A vertical ball screw raises a furnace's hot chamber at down to 0.1 mm/h. This part carries the guides. Heights are from its foot, depths behind the screw's axis, ± from the middle.
- Two size 15 rails (460 mm, M4 holes at 60 mm pitch from height 97) stand at ±50, backs at depth 3, and must be parallel.
- The nut housing, 64 wide and 40 high, reaches depth 19. Its middle must stop at heights 218 and 424.
- Foot: a fork, M6 at ±52, depths 11 and 28; 4 mm pins at ±25, depth 28.
- Top, height 547: a head plate, M5 at ±46, depth 12, and ±52, depth 28; pins at ±58, depth 12.
- Tail bearing: M5 at ±22, height 50.
- Frame beam at depth 36: M6 at ±21, heights 503 and 533.
- Limit sensors: right side, heights 119 and 339, M3 at depths 11 and 27.
- Overhang loads each block pair with 730 N.
- 30 a year.

Smooth creeping needs two parallel rails, so both seats belong to one piece and are milled in one holding. I use 6061, anodised: a channel 130 mm wide and 547 mm long, with a rail on each shoulder.

A ridge 2 mm high runs along the left seat. The left rail is pushed against it and so lies straight; the right one is then set parallel to it.

The trough between the shoulders is 76 mm wide and its floor lies at depth 21. The nut housing thus has 6 mm free on each side and 2 mm behind. The web behind it is 15 mm thick and takes the tail bearing's threads and the beam's screws.

Four M6 threads in the web, at heights 193 and 449, hold the end stops. Their 6 mm high screw heads overlap the housing by 4 mm. Pin holes in both ends are blind, 10 mm deep, so the pins cannot wander out, and fork and head plate return to their places after service.

CAD program (CadQuery, mm):

```python
"""Growth bed."""

import cadquery as cq

SIDES = (-1, 1)
PITCH = {3: 0.5, 4: 0.7, 5: 0.8, 6: 1, 8: 1.25, 10: 1.5, 12: 1.75, 16: 1.5, 20: 1.5, 32: 1.5}
CLEAR = {3: 3.4, 4: 4.5, 5: 5.5, 6: 6.6, 8: 9}
SINK = {3: 6.5, 4: 8, 5: 10, 6: 11, 8: 14}
CAP_HEAD = {3: (5.5, 2.5), 4: (7, 3), 5: (8.5, 4), 6: (10, 5), 8: (13, 6)}  # ISO 4762: head, key
DOWEL_D, DOWEL_LENGTH = 4, 16  # ISO 2338 m6
SLOT = 15
EAVE_Z = 1525
BED_X, TROUGH_X = 65, 38
RAIL_V = 3
WEB_V = 21
BED_V = 36
RAIL_X = 50
RAIL_PITCH = 60
RAIL_W = 15
BED_FOOT_SCREWS = [(s * 52, v) for s in SIDES for v in (11, 28)]
HEAD_DOWELS, FOOT_DOWELS = [(s * 58, 12) for s in SIDES], [(s * 25, 28) for s in SIDES]
DATUM_EDGE = 2  # the left rail is set against it
HOUSING_H = 40
TAIL_H, TAIL_SCREW_X = 14, 22
STOP_X = 30
SENSOR_SCREWS = (11, 27)
FLAG_H = 20
OVERRUN = 3  # from each limit sensor's switching point to the hard stop
FOOT, HEAD, TAIL = 1007, 1554, 1050
HOLES = range(1104, 1544, RAIL_PITCH)
NUT, FLAG = 1268, -92
RANGE = (-40 - OVERRUN, 160 + OVERRUN)
BOLTS = [(s * 21, EAVE_Z + t * SLOT) for s in SIDES for t in SIDES]
HEAD_SCREWS = [(s * x, v) for s in SIDES for x, v in [(46, 12), (52, 28)]]


def tap(face, thread, points, depth):
    """Blind tapped holes; the core hole runs three pitches deeper."""
    pitch = PITCH[thread]
    return face.pushPoints(points).cboreHole(thread - pitch, thread, depth, depth + 3 * pitch)


def dowel_holes(face, points):
    return face.pushPoints(points).hole(DOWEL_D, DOWEL_LENGTH / 2 + 2)


def stop_screws():
    """At each end the heads of two screws meet the nut housing."""
    reach = HOUSING_H / 2 + CAP_HEAD[6][0] / 2
    low, high = NUT + RANGE[0] - reach, NUT + RANGE[1] + reach
    return [(s * STOP_X, z) for z in (low, high) for s in SIDES]


def stroke():
    """The travel between the limit sensors."""
    return [end - s * OVERRUN for s, end in zip(SIDES, RANGE)]


def sensor_heights():
    """A sensor switches as the flag's edge reaches its middle."""
    return [NUT + FLAG + end + s * FLAG_H / 2 for s, end in zip(SIDES, stroke())]


def bed():
    """A channel with a rail seat on each shoulder and the screw between them; z = 0 is its foot."""
    head = HEAD - FOOT
    datum_x = -RAIL_X - RAIL_W / 2
    body = (
        cq.Workplane("XY")
        .polyline([
            (-BED_X, RAIL_V - DATUM_EDGE), (datum_x, RAIL_V - DATUM_EDGE), (datum_x, RAIL_V),
            (-TROUGH_X, RAIL_V), (-TROUGH_X, WEB_V), (TROUGH_X, WEB_V), (TROUGH_X, RAIL_V),
            (BED_X, RAIL_V), (BED_X, BED_V), (-BED_X, BED_V),
        ])
        .close()
        .extrude(head)
    )

    # rail seats
    seats = body.copyWorkplane(cq.Workplane("XZ", origin=(0, RAIL_V, -FOOT)))
    body = tap(seats, 4, [(s * RAIL_X, z) for s in SIDES for z in HOLES], 10)

    # head end
    top = body.copyWorkplane(cq.Workplane("XY", origin=(0, 0, head)))
    body = dowel_holes(tap(top, 5, HEAD_SCREWS, 13), HEAD_DOWELS)

    # web
    body = (
        body.copyWorkplane(cq.Workplane("XZ", origin=(0, WEB_V, -FOOT)))
        .pushPoints(BOLTS)
        .cboreHole(CLEAR[6], SINK[6], 7, BED_V - WEB_V)
        .pushPoints([(s * TAIL_SCREW_X, TAIL + TAIL_H / 2) for s in SIDES])
        .hole(5, BED_V - WEB_V)
        .pushPoints(stop_screws())
        .hole(6, BED_V - WEB_V)
    )

    # sensor side
    side = body.copyWorkplane(cq.Workplane("YZ", origin=(BED_X, 0, -FOOT)))
    return tap(side, 3, [(v, z) for v in SENSOR_SCREWS for z in sensor_heights()], 8)


# the foot, seen from below
foot = bed().copyWorkplane(cq.Workplane(cq.Plane((0, 0, 0), (-1, 0, 0), (0, 0, -1))))
result = dowel_holes(tap(foot, 6, BED_FOOT_SCREWS, 16), FOOT_DOWELS)
```
